- Job: the long wall of a robot's tote cavity. It ties two posts to the deck and carries the wheel lift's guide rails.
- Datum: x from the middle, y = 0 at the outer face, z up from the track.
- Posts outside, x = ±317: M5 threads at z = 280 and 430.
- Deck inside: top face at z = 466; M5 threads at x = ±76 and ±276, y = −17. The lift needs x = ±55 free above it.
- Rails outside, x = ±262: M3 screws at z = 285, 335, 385 and 435. The +x rail, 12 wide, needs a stop along one side.
- Tote guides inside, x = ±150: M3 at z = 280 and 425.
- The tote passes at y = −10. A carrier below rises through the wall's plane to z = 247.
- Leads are tied two by two: at (±88, 350) and (±78, 356), and at (±110, 436) and (±98, 436).
- Load: each lower guide block pulls 180 N outward.
- 800 a year, for indoor use.

Guide rails need a stiff base, and only 10 mm lies between their plane and the tote. Galvanised steel 3 mm thick is about three times as stiff as aluminium of that thickness, and six turns of M3 thread fit in it, so rails and tote guides screw straight into the sheet.

The blank is laser cut, 660 mm wide, from z = 253 to 457. That leaves 6 mm over the rising carrier. Two tabs fold inward over the deck, each 228 mm long. They start 62 mm from the middle, which leaves the lift its gap, and take two M5 screws each.

Both rails stand only 34 mm from the posts' edges, so little free sheet is left to bend. Two reamed holes beside the +x rail take 3 mm dowels that hold it straight. The other rail has none, so it can be set parallel to the first.

Four rows of three slots leave two bridges each for cable ties.

The model, in FreeCAD:

```python
"""Side wall."""

import math
import FreeCAD as App
import Part
from FreeCAD import Vector

Z = Vector(0, 0, 1)
NY = Vector(0, -1, 0)
BOTH = (1, -1)
CLEAR = {3: 3.4, 4: 4.5, 5: 5.5, 6: 6.6, 8: 9.0, 16: 16.5}
SNUG = 0.01


def polar(radius, angle, centre=(0, 0)):
    return (centre[0] + radius * math.cos(math.radians(angle)), centre[1] + radius * math.sin(math.radians(angle)))


END_X = 335  # outer face of the cavity wall
SHEET, BEND_R = 3, 4
POST = 30
POST_X = END_X - SHEET - POST / 2
DECK_Z = 466
WALL_Z, WALL_TAB = (253, 457), 26
WALL_HALF, TAB_U, TAB_SCREW_V = 330, (62, 290), -17
WALL_SCREW_Z = (280, 430)
END_GUIDE_U = 150
END_GUIDE_SCREW_Z = (280, 425)
TIE_SLOT, TIE_SLOT_GAP = (12, 6), 12  # two slots leave a bridge for a cable tie
RAIL_U = 262  # near the posts, where the steel walls are stiff
RAIL_W = 12
RAIL_Z = 270
RAIL_HOLES = range(15, 166, 25)
LOOP_END = (88, 350, 60)
WALL_TIE = (110, 436, 90)


def beside(place):
    """The next tie toward the middle of a face: the two share a slot."""
    return (*polar(TIE_SLOT_GAP, place[2] + 90, place), place[2])


def level(points, z):
    return [Vector(x, y, z) for x, y in points]


def upright(points, v):
    return [Vector(u, v, z) for u, z in points]


def strip(x):
    """The section of the bent tab, on the plane at x."""
    y, z = -SHEET - BEND_R, DECK_Z - BEND_R  # centre of the bend
    top = DECK_Z + SHEET

    def bend(radius):
        c = radius * math.sqrt(0.5)
        return Vector(x, y + radius, z), Vector(x, y + c, z + c), Vector(x, y, z + radius)

    outer, inner = bend(BEND_R + SHEET), bend(BEND_R)
    foot_out, foot_in = Vector(x, 0, WALL_Z[1]), Vector(x, -SHEET, WALL_Z[1])
    tip_out, tip_in = Vector(x, -WALL_TAB, top), Vector(x, -WALL_TAB, DECK_Z)
    edges = [
        Part.LineSegment(foot_out, outer[0]),
        Part.Arc(*outer),
        Part.LineSegment(outer[2], tip_out),
        Part.LineSegment(tip_out, tip_in),
        Part.LineSegment(tip_in, inner[2]),
        Part.Arc(inner[2], inner[1], inner[0]),
        Part.LineSegment(inner[0], foot_in),
        Part.LineSegment(foot_in, foot_out),
    ]
    return Part.Face(Part.Wire([e.toShape() for e in edges]))


def rods(d, length, starts, way=Z):
    return [Part.makeCylinder(d / 2, length, at, way) for at in starts]


def tie_spots(ties):
    return sorted({(*(round(c, 2) for c in polar(s * TIE_SLOT_GAP / 2, place[2] + 90, place)), place[2]) for place in ties for s in BOTH})


def tie_slots(ties):
    length, width = TIE_SLOT
    reach, r = (length - width) / 2, width / 2
    a, b = Vector(-reach, 0, -r), Vector(reach, 0, -r)
    c, d = Vector(reach, 0, r), Vector(-reach, 0, r)
    edges = [
        Part.LineSegment(a, b),
        Part.Arc(b, Vector(length / 2, 0, 0), c),
        Part.LineSegment(c, d),
        Part.Arc(d, Vector(-length / 2, 0, 0), a),
    ]
    profile = Part.Face(Part.Wire([e.toShape() for e in edges]))
    slots = []
    for u, z, heading in tie_spots(ties):
        slot = profile.extrude(NY * SHEET)
        slot.Placement = App.Placement(Vector(u, 0, z), App.Rotation(NY, heading))
        slots.append(slot)
    return slots


def both_hands(ties, doubled):
    return [hand for u, z, heading in (*ties, *map(beside, doubled)) for hand in ((u, z, heading), (-u, z, 180 - heading))]


first, last = TAB_U
TAB_SCREWS = [(s * u, TAB_SCREW_V) for s in BOTH for u in (first + 14, last - 14)]
WALL_SCREWS = [(s * POST_X, z) for s in BOTH for z in WALL_SCREW_Z]
RAIL_SCREWS = [(s * RAIL_U, RAIL_Z + z) for s in BOTH for z in RAIL_HOLES[::2]]
END_GUIDE_SCREWS = [(s * END_GUIDE_U, z) for s in BOTH for z in END_GUIDE_SCREW_Z]
RAIL_DOWELS = [(RAIL_U - (RAIL_W + 3) / 2, RAIL_Z + z) for z in (RAIL_HOLES[0], RAIL_HOLES[-1])]  # the master rail lies against these

wall = Part.makeBox(2 * WALL_HALF, SHEET, WALL_Z[1] - WALL_Z[0], Vector(-WALL_HALF, -SHEET, WALL_Z[0]))
wall = wall.makeFillet(3, [e for e in wall.Edges if abs(e.Length - SHEET) < 1e-6])

tab = strip(first).extrude(Vector(last - first, 0, 0))
wall = wall.multiFuse([tab, tab.translated(Vector(-first - last, 0, 0))]).removeSplitter()

wall = wall.cut([
    *rods(CLEAR[5], SHEET, upright(WALL_SCREWS, 0), NY),
    *tie_slots(both_hands([LOOP_END, WALL_TIE], [LOOP_END, WALL_TIE])),
    *rods(CLEAR[5], SHEET, level(TAB_SCREWS, DECK_Z)),
    *rods(3, SHEET, upright([*RAIL_SCREWS, *END_GUIDE_SCREWS], 0), NY),
    *rods(3 - SNUG, SHEET, upright(RAIL_DOWELS, 0), NY),
])

result = wall
Part.show(result)
```
